The upper platform of a teaching robot carries a lidar, a touch screen and a small voltmeter above open circuit boards. Points are (x, y) in mm: rearward from the front axle, right from the centre line.

- Support, M3: (45, ±36), (254, ±24.5).
- Lidar, M2.5 from below: (80.5, ±20), (150.5, ±28). Its lead drops at (126.5, 28).
- Screen, 165 wide, on M3 posts: (199, ±76), (289, ±76). Its sockets face down at x 232, y 26, 44 and 58; the largest plug is 19 along y by 9.
- Voltmeter, M2.5: (53, ±14). Its wires rise at (75.5, 8).

Students may load the front corners with 5 N and press the screen's edge with 10 N. The platform shows from all sides. Indoor use, 2,000 a year.

Open boards lie underneath, so the platform should insulate. Black acrylic does, and it leaves the laser with a clean edge that needs no finishing. It is cut with its protective film on.

The hardest case is a finger on the screen's side edge, 58 mm outside the rear support. The plug window and the support's screw hole leave 80 mm of width there, so a 4 mm sheet sees 10 × 58 / (80 × 4²/6) = 2.7 N/mm², which is low for acrylic.

The outline widens in two steps, 112, 130 and 162 mm, over a length of 255 mm. The last step leaves 5 mm from the screen posts' centres to the edge.

An 18 x 54 mm window lets the screen's plugs pass. A 30 x 19 mm window takes the lidar's lead and has a twin on the left; a 9 x 28 mm slot takes the voltmeter's wires. There is one more slot and four spare holes.

The model, in CadQuery:

```python
"""Deck."""

import cadquery as cq

CLEAR = {2.5: 2.9, 3: 3.4}  # ISO 273 medium
BOARD_X = 68
BOARD_HOLES = (46, 72)
DECK_T = 4
DECK_X, DECK_Y = (40, 115, 194, 295), (56, 65, 81)
BOARD_POSTS = [(BOARD_X + a * BOARD_HOLES[0] / 2, b * BOARD_HOLES[1] / 2) for a in (-1, 1) for b in (-1, 1)]
FRONT_POSTS, REAR_POSTS = BOARD_POSTS[:2], [(254, -24.5), (254, 24.5)]
DECK_WINDOWS = [(125, -28.5, 30, 19), (125, 28.5, 30, 19), (75.5, 0, 9, 28), (180, 0, 9, 20)]
SCREEN_WINDOW = (232, 41, 18, 54)
DECK_SPARE_HOLES = [(153, 54), (166, 26)]
LIDAR_X = 122.5
LIDAR_FEET = [(-42, -20), (-42, 20), (28, -28), (28, 28)]
SCREEN_X = 244
SCREEN_POSTS = [(SCREEN_X + a, b) for a in (-45, 45) for b in (-76, 76)]
READOUT_X = 53
READOUT_HOLES = 28
READOUT_POSTS = [(READOUT_X, b * READOUT_HOLES / 2) for b in (-1, 1)]

steps = [(x, y) for y, span in zip(DECK_Y, zip(DECK_X, DECK_X[1:])) for x in span]
deck = cq.Workplane("XY").polyline([(x, -y) for x, y in steps] + steps[::-1]).close().extrude(DECK_T)
for x, y, length, width in (*DECK_WINDOWS, SCREEN_WINDOW):
    deck = deck.cut(cq.Workplane("XY").center(x, y).rect(length, width).extrude(DECK_T))
deck = deck.edges("|Z").fillet(1)

spare_holes = [(x, side * y) for x, y in DECK_SPARE_HOLES for side in (-1, 1)]
lidar_holes = [(LIDAR_X + x, y) for x, y in LIDAR_FEET]
deck = (
    deck.faces(">Z").workplane(origin=(0, 0, 0))
    .pushPoints(FRONT_POSTS + REAR_POSTS + spare_holes + SCREEN_POSTS)
    .hole(CLEAR[3])
    .faces(">Z").workplane(origin=(0, 0, 0))
    .pushPoints(READOUT_POSTS + lidar_holes)
    .hole(CLEAR[2.5])
)

result = deck
```
